A saddle lifts a child of up to 50 kg from sitting to standing. This arm carries it, swinging 80 degrees about a 12 mm cross pin beside the child's knees. With the pin as datum and the arm raised:

- The saddle slides on a straight line that passes 160 mm behind and 88 mm above the pin and leans 7 degrees forward. It must come off over the top.
- From that point, a 6 mm index pin locks the saddle from behind at 148, 163, 178 and 193 mm up the line.
- Two 6 mm lever plates, welded on, flank the arm from the pin to 59 mm behind it, falling 9 degrees to the rear. They hold the pivot's bushes, whose flanges are 1 mm thick.
- All this turns between cheeks 45 mm apart.

Lowered, the child's 500 N act up to 303 mm behind the pin. 300 a year.

Levers and bush flanges take 14 of the 45 mm between the cheeks and leave 31. A 30 mm square tube fits, and being square it keeps the saddle from turning. I use S235 with a 2 mm wall.

The line under the levers and the saddle's line meet in a single bend of 88 mm radius, almost three times the tube's size, so the walls stay sound. One bend also means no welded elbow where the moment is greatest. The straight part runs 215 mm up from it, 22 past the top hole.

Lowered, the short end hangs straight down from the pin, so the section just past the levers feels the full lever: 500 × 303 / 1,815 = 83 MPa.

The pivot hole is 15 mm for a 12 mm pin. The bushes in the levers carry the load, and the tube must not touch. The four index holes are 6.5 mm, through the rear wall only.

The part in CadQuery (millimetres):

```python
"""Seat arm."""

from math import cos, radians, sin
import cadquery as cq

TUBE_WALL = 2
TUBE_R = 4
ARM_D, ARM_BEND, ARM_LEAN, ARM_L = 30, 88, 7, 215
ARM_RUN, ARM_RISE, ARM_NOSE = 60, 9, 18  # out of its bend the arm rises to the pivot
SLEEVE_FROM = 106
KNOB_UP = 42
INDEX_HOLE = 6.5
SADDLE_HOLES = [SLEEVE_FROM + KNOB_UP + 15 * i for i in range(4)]
PIVOT_PIN = 12


def polar(centre, length, angle):
    return centre[0] + length * cos(radians(angle)), centre[1] + length * sin(radians(angle))


ARM_TIP, ARM_HEEL = (polar((0, 0), reach, ARM_RISE) for reach in (ARM_NOSE, -ARM_RUN))
ARM_KNEE = polar(polar(ARM_HEEL, ARM_BEND, 90 + ARM_RISE), ARM_BEND, 180 - ARM_LEAN)


def make_seat_arm():
    """Origin on the seat pivot."""
    line = (
        cq.Workplane("XY")
        .moveTo(*ARM_TIP)
        .lineTo(*ARM_HEEL)
        .tangentArcPoint(ARM_KNEE, relative=False)
        .polarLine(ARM_L, 90 - ARM_LEAN)
        .wire()
    )
    end = cq.Plane(
        origin=(*ARM_TIP, 0),
        xDir=(0, 0, 1),
        normal=(*polar((0, 0), 1, 180 + ARM_RISE), 0),
    )
    flat = ARM_D - 2 * TUBE_R
    outside = cq.Workplane(end).rect(flat, flat).offset2D(TUBE_R).sweep(line)
    inside = cq.Workplane(end).rect(flat, flat).offset2D(TUBE_R - TUBE_WALL).sweep(line)

    pivot = cq.Workplane("XY").circle((PIVOT_PIN + 3) / 2).extrude(ARM_D, both=True)
    saddle = cq.Plane(
        origin=(*ARM_KNEE, 0),
        xDir=(*polar((0, 0), 1, 90 - ARM_LEAN), 0),
        normal=(*polar((0, 0), 1, 180 - ARM_LEAN), 0),
    )
    index_holes = (
        cq.Workplane(saddle)
        .pushPoints([(up, 0) for up in SADDLE_HOLES])
        .circle(INDEX_HOLE / 2)
        .extrude(ARM_D)
    )
    return outside.cut(inside).cut(pivot).cut(index_holes)


result = make_seat_arm()
```
